Please design the seal under a round service hatch in the back of a robot's base. The base is filled with air at up to 0.3 bar, and vapour of xylene and white spirit must stay out.

Everything is centred on the hatch. The opening is 164 mm across. Round it lies a flat, milled seat in a recess 204 mm across and 8 mm deep. The cover is an aluminium disc, 202 mm across and 4 mm thick. Ten M5 screws hold it on a 184 mm circle, the first at 18 degrees, and their heads are 2.75 mm high. Nothing may stand out of the recess, because the base is bolted flat against a wall. The hatch is opened only for service. Yearly need: 300.

Recess depth settles the thickness: 8 − 4 − 2.75 leaves 1.25 mm for the squeezed seal. I take 1 mm sheet, which the screws press to about 0.8, so the heads stay 0.45 mm below the wall face.

The material is FKM, since xylene and white spirit would swell nitrile or EPDM. A flat ring is simply cut from sheet with its holes.

The outside is 202 mm, like the cover, and leaves 1 mm to the recess wall. The inside is 166 mm, so the rubber stays 1 mm back from the opening's edge. With 5.5 mm holes on the 184 mm circle, 6.25 mm of rubber remains both inside and outside each screw, and the seal is unbroken on either side. The air pushes the cover with 0.03 × π / 4 × 166² = 650 N, only 65 N a screw, so the squeeze holds.

The part in CadQuery (millimetres):

```python
"""Hatch gasket."""

import cadquery as cq

CLEAR = {3: 3.4, 4: 4.5, 5: 5.5, 6: 6.6, 8: 9, 10: 11, 16: 18}
GASKET_SHEET = 1  # FKM of 55 Shore A, as cut
HATCH_D = 164
HATCH_SEAT = 204

result = (
    cq.Workplane("XY")
    .circle((HATCH_SEAT - 2) / 2)
    .circle((HATCH_D + 2) / 2)
    .polarArray(184 / 2, 18, 360, 10)
    .circle(CLEAR[5] / 2)
    .extrude(GASKET_SHEET)
)
```
